The filler cap on a robot's deck must keep disinfectant in and cleaning water out. Design the seal under it.

The cap has an M36 thread and a flat head 45 mm across. It screws down into a recess 45.8 mm across, whose flat floor surrounds the thread. The seal lies on that floor and should stay there when the cap comes off. The cap is tightened with a pin key, several times a week.

There is no pressure beyond a little liquid standing in the neck when the tank is overfilled. The liquid is dilute hydrogen peroxide or hypochlorous acid. 200 a year.

Two flat faces and hardly any pressure ask for a plain flat ring. EPDM suits watery disinfectants. At 200 a year the ring is laser cut from sheet, which needs no mould.

The bore is 36.5 mm, so the cap's thread passes without tearing the edge, as long as the ring lies within 0.25 mm of centre. The outside is 44 mm: it stays under the 45 mm head and has 0.9 mm all round in the recess to spread when pressed. That leaves a sealing band 3.75 mm wide.

At 1 mm thick it is squeezed to about 0.8 mm, a fifth, which evens out small faults in turned faces with little effort on the key. A flat ring also offers a full face for gluing to the recess. The recess alone would let it lie 0.9 mm off centre, with its edge in the thread's way. So it is pressed down with a plug 45.6 mm across, whose step, 36.4 mm across and 0.8 mm high, fills the bore and centres the ring to 0.15 mm while the glue sets.

The model, in FreeCAD:

```python
"""Cap washer."""

import FreeCAD as App
import Part
from FreeCAD import Vector

CAP_D = 45
CAP_THREAD = 36


def tube(d, bore, length, z=0):
    base = Vector(0, 0, z)
    outer = Part.makeCylinder(d / 2, length, base)
    return outer.cut(Part.makeCylinder(bore / 2, length, base))


CAP_WASHER_T = 1


def make_cap_washer():
    return tube(CAP_D - 1, CAP_THREAD + 0.5, CAP_WASHER_T)


result = make_cap_washer()
Part.show(result)
```
